An aiming camera rides beside the barrel of a robot's water cannon and must keep its line to the jet.

Measure along the jet from the tilt axis, and up and sideways from the jet's axis:
- Two saddles on the outlet tube, at 85 and 155 mm, have flat tops 54 mm up and M6 threads 40 to either side. An actuator's foot is screwed down on them, and the bracket may share its screws.
- The tube's flanges have a radius of 52 mm.
- On the camera's side the barrel turns in a swivel. Its round housing and cap have a radius of 73 mm about the tilt axis and start 54 mm out from the jet's axis.
- The camera weighs 1.7 kg. Its flat foot lies 65 mm below the axis and 170 mm to the side, with M6 threads at 245 and 310 mm.
- Moving parts of the nozzle start at 320 mm near the axis.

Shocks of 5 g while driving, spray and foam, and no paint to chip near the lens. 100 a year.

The saddles are above the tube and the camera's foot is below its axis, so the bracket is a sheet with two bends: a flat under the actuator's foot, a web down beside the tube, and a shelf out under the camera.

The flat is clamped over both saddles by the actuator's four screws, a base 70 × 80 mm that needs no threads of its own. The web stands 59 mm from the axis and clears the flanges by 7. Its rear edge is cut back round the swivel and clears it by 9. It slants forward as it goes down, because the camera sits ahead of the saddles. The shelf ends at 325 mm, out to the side of the nozzle.

At 5 g the camera pulls with 83 N, 109 mm out from the web. Measured square to its slant, the web is 54 mm wide at its narrowest. If all of that moment bends it there, the 4 mm sheet sees 9,000/(54 × 16/6) = 63 MPa.

Stainless 304 needs no paint. All holes are laser-cut in the flat.

The part in build123d (millimetres):

```python
"""Aim bracket."""

from functools import cache
from math import dist
from build123d import *

CLEAR = {3: 3.4, 4: 4.5, 5: 5.5, 6: 6.6, 8: 9, 10: 11, 12: 13.5, 16: 18}
SADDLES = (85, 155)
SADDLE_H = 54
SADDLE_HOLE_Y = 40
BRACKET_T = 4
AIM_AT = 225
AIM_Y = 170
AIM_DROP = 11
AIM_D = 92
X = Vector(1, 0, 0)
Z = Vector(0, 0, 1)


def facing(point, way, across=None):
    """A place at point whose z runs along way."""
    return Location(Plane(point, x_dir=across, z_dir=way))


def outline(corners, plane=Plane.XY):
    """A polygon from corners (x, y) or (x, y, radius)."""
    with BuildSketch(plane) as shape:
        with BuildLine():
            Polyline(*[c[:2] for c in corners], close=True)
        make_face()
        for radius in sorted({c[2] for c in corners if len(c) > 2}):
            spots = [c[:2] for c in corners if c[2:] == (radius,)]
            fillet([v for v in shape.vertices() if any(dist((v.X, v.Y), spot) < 1e-4 for spot in spots)], radius)
    return shape.sketch


def folded(line, t, r, plane):
    """Section of a bent sheet. line runs along one face; the metal lies to its left; r is the inner radius."""
    points = [Vector(*p) for p in line]
    ways = [(b - a).normalized() for a, b in zip(points, points[1:])]
    near, far = [], []
    for p, before, after in zip(points, ways[:1] + ways, ways + ways[-1:]):
        q = p + Z.cross(before + after) * (t / (1 + before.dot(after)))
        turn = before.cross(after).Z
        radii = [(), ()] if abs(turn) < 1e-6 else [(r + t,), (r,)] if turn > 0 else [(r,), (r + t,)]
        near.append((p.X, p.Y, *radii[0]))
        far.append((q.X, q.Y, *radii[1]))
    return outline(near + far[::-1], plane)


def drill(places, d, reach=None):
    """Through holes; with reach, only so far to either side of each place."""
    with Locations(*places):
        Hole(d / 2, reach)


def both(half):
    return -half, half


SADDLE_HOLES = [(x, y) for x in SADDLES for y in both(SADDLE_HOLE_Y)]
AIM_FOOT = -AIM_D / 2 - 8
AIM_SEAT = AIM_FOOT - AIM_DROP
AIM_SCREWS = [(z, AIM_Y) for z in (AIM_AT + 20, AIM_AT + 85)]


@cache
def make_aim_bracket():
    """Lies under the actuator's foot, runs down beside the outlet tube and out under the aiming camera.
    z runs along the jet from the tilt axis, x points up and y to the camera's side."""
    start, web, end, down = SADDLES[0] - 14, SADDLES[0] + 15, AIM_SCREWS[1][0] + 15, SADDLE_HOLE_Y + 19
    foot, top = SADDLES[1] + 14, SADDLE_H + 2 * BRACKET_T
    side_view = [(top, start), (SADDLE_H - 12, start), (SADDLE_H - 24, web), (0, web), (AIM_SEAT + 12, AIM_AT), (AIM_SEAT - 12, AIM_AT), (AIM_SEAT - 12, end), (AIM_SEAT + 16, end), (SADDLE_H - 12, foot), (top, foot)]
    with BuildPart() as bracket:
        line = [(AIM_SEAT - BRACKET_T, AIM_Y + 25), (AIM_SEAT - BRACKET_T, down), (SADDLE_H, down), (SADDLE_H, -SADDLE_HOLE_Y - 10)]
        extrude(folded(line, BRACKET_T, BRACKET_T, Plane.XY.offset(start)), end - start, dir=Z)
        extrude(outline(side_view, Plane.XZ), 2 * AIM_Y, both=True, mode=Mode.INTERSECT)
        drill([facing((SADDLE_H, y, x), X) for x, y in SADDLE_HOLES], CLEAR[6], 9)
        drill([facing((AIM_SEAT, y, z), X) for z, y in AIM_SCREWS], CLEAR[6], 9)
    return bracket.part


result = make_aim_bracket()
```
